A vehicle's steering head turns under a fixed deck and must stop softly at each end of its swing. This part rides on the head and meets a pair of rubber buffers at either lock.

- Datum: steering axis, and the top of the head's 15 mm steel plate.
- Buffers: 40 mm diameter, centres 32 mm above the plate, at radii of 87 and 129 mm. They are set in place to suit this part's faces.
- The deck's underside is 56 mm above the plate.
- A fixed bearing housing fills a radius of 40 mm round the axis, and a fixed rim comes as near as 164 mm.
- Load: 300 N on a steering handle 0.76 m from the axis, which is about 230 N m either way.
- One per vehicle, 300 a year.

The two buffers of a lock cover radii from 67 to 149 mm, so a flat radial plate from 66 to 150 mm gives both a full face. Its two sides serve the two locks. The plate is 52 mm high, level with the buffers' top, and runs 4 mm under the deck. It clears the rim by 14 mm.

230 N m at a mean radius of 108 mm is 2.1 kN, acting 32 mm above the weld: 68 N m. A section 84 mm long and 12 mm thick has a modulus of 2,016 mm³, so the root sees about 34 MPa. S355 leaves a wide reserve for harder knocks than a hand can give.

It is simply laser-cut from 12 mm plate, with no bend, and welded along its foot. The two upper corners are rounded to 8 mm.

The part in OpenSCAD (millimetres):

```openscad
// Striker. The steering axis is z, and z = 0 is the floor: the top of the head's plate lies at HEAD_Z.

$fn = 96;

HEAD_Z = 236;
STOP_SPAN = [66, 150];
STOP_Z = 268;
STOP_T = 12;
STOP_BUFFER = [40, 40, 23];  // diameter, height, stud
CORNER_R = 8;

module striker() {
    near = STOP_SPAN[0];
    far = STOP_SPAN[1];
    top = STOP_Z + STOP_BUFFER[0] / 2;

    rotate([90, 0, 90])
        linear_extrude(STOP_T, center = true)
            hull() {
                translate([-far, HEAD_Z])
                    square([far - near, top - HEAD_Z - CORNER_R]);
                for (y = [-far + CORNER_R, -near - CORNER_R])
                    translate([y, top - CORNER_R])
                        circle(CORNER_R);
            }
}

striker();
```
